Behind the control panel of a milling-table power feed, this part turns ±30° with the direction knob and presses one of two switches at each end; 5,000 a year. With y up and z 0 at the panel's mounting face, it runs in an 11.25 mm plastic bearing from z −9 to −3, then enters a knob socket, 11 mm round with flats 8.7 mm apart facing ±y, narrowing 0.55° a side to z 10.4, whose M3 screw bears on the lower flat at z 6. Switch plungers stand on 15 mm radius, 30° either side of +y, tips at z −14.95, needing 0.8 mm travel at 1.5 N; a 40° block centred on +x, 15 to 17.6 mm out, stops it against 2 N m; a 4 mm rod passes through, its clip pulling on the rear at z −11.5; 20 mm radius is free back to z −16.5.

Acetal slides well without oil, which suits a part that turns in a plastic bearing and rubs on switch plungers. It is injection-moulded, with the spindle narrowing slightly toward the knob for draft. Two flats, 8.5 mm apart at the bearing's front end, carry the torque and give the screw a face to press on.

Behind the bearing sits a 35 mm disc, 2.5 mm thick. Its single lobe stands 4.3 mm off the back, so its crest at z = −15.8 presses a plunger by 0.85 mm at either end of the throw. In the middle it lies between the plungers and touches neither. The lobe's upper flanks slope at about 30°, so each plunger goes in gradually.

A 100° notch around the 40° block leaves the 60° of travel. There 2 N m at 16.2 mm radius is 123 N on a face 2.5 × 2.5 mm, or about 20 MPa, which acetal bears. The bore tapers from 4.6 to 4.2 mm and clears the rod throughout.

The model, in build123d:

```python
"""Direction cam. Its lobe presses one direction switch at each end of the throw."""

from math import cos, radians, sin, tan
from build123d import *

DRAFT = 1
PANEL_T = 2.5
TRAY_BACK = -5.5
TRAY_FLOOR = TRAY_BACK + PANEL_T
THROW = 30
SPINDLE_D, SPINDLE_FLATS, SPINDLE_END, CAM_Z, CAM_T, CAM_R = 11, 8.5, 10, -9, 2.5, 17.5
SPINDLE_DRAFT, STOP_R, STOP_ARC = 0.55, 15, 40
LOBE_R = 15
LOBE_H = 4.3
STEM_D = 4


def polar(radius, angle):
    return radius * cos(radians(angle)), radius * sin(radians(angle))


def turned(*points):
    """The (radius, z) section revolved about z."""
    with BuildPart() as part:
        with BuildSketch(Plane.XZ):
            Polygon(*points, align=None)
        revolve(axis=Axis.Z)
    return part.part


def drafted(d, start, end, angle=DRAFT):
    """A round boss or core, d across at z = start, that narrows toward z = end."""
    return turned((0, start), (d / 2, start), (d / 2 - abs(end - start) * tan(radians(angle)), end), (0, end))


def tapered(sketch, way, angle=DRAFT, end_r=0):
    """Each face of the sketch drawn along the vector way, its walls leaning in by the draft angle."""
    solids = []
    for face in sketch.faces():
        with BuildPart() as prism:
            extrude(face, Vector(way).length, dir=way)
            walls = [f for f in prism.faces() if abs(f.normal_at().dot(Vector(way))) < 1e-4]
            draft(walls, Plane(face.center(), z_dir=way), angle)
            if end_r:
                fillet(prism.edges().group_by(Axis((0, 0, 0), way))[-1], end_r)
        solids.append(prism.solid())
    return solids


def sector(inner, outer, arc):
    """A part of a ring, with its middle on +x."""
    with BuildSketch() as ring:
        Circle(outer)
        Circle(inner, mode=Mode.SUBTRACT)
        Polygon((0, 0), *[polar(2 * outer, a) for a in (-arc / 2, 0, arc / 2)], align=None, mode=Mode.INTERSECT)
    return ring.sketch


def spindle_end(play=0):
    """The cam's two flats, and the knob's socket for them."""
    with BuildSketch(Plane.XY.offset(TRAY_FLOOR)) as section:
        Circle((SPINDLE_D - 0.2 + play) / 2)
        Rectangle(SPINDLE_D + 1, SPINDLE_FLATS + play, mode=Mode.INTERSECT)
    return tapered(section.sketch, (0, 0, SPINDLE_END + 2 * play - TRAY_FLOOR), SPINDLE_DRAFT)


back = CAM_Z - CAM_T
with BuildPart() as cam:
    add(drafted(2 * CAM_R, CAM_Z, back))
    add(drafted(SPINDLE_D, CAM_Z, TRAY_FLOOR, SPINDLE_DRAFT))
    add(spindle_end())
    with BuildSketch(Plane.XZ.offset(-LOBE_R + 0.7)):
        Polygon((-6.5, back), (-5, back - LOBE_H / 2), (-1.3, back - LOBE_H), (1.3, back - LOBE_H), (5, back - LOBE_H / 2), (6.5, back), align=None)
    extrude(amount=1.6, both=True)
    extrude(Pos(Z=back) * sector(STOP_R - 0.4, CAM_R + 1, STOP_ARC + 2 * THROW), CAM_T, dir=(0, 0, 1), mode=Mode.SUBTRACT)
    add(drafted(STEM_D + 0.6, SPINDLE_END, back, 0.5), mode=Mode.SUBTRACT)

result = cam.part
```
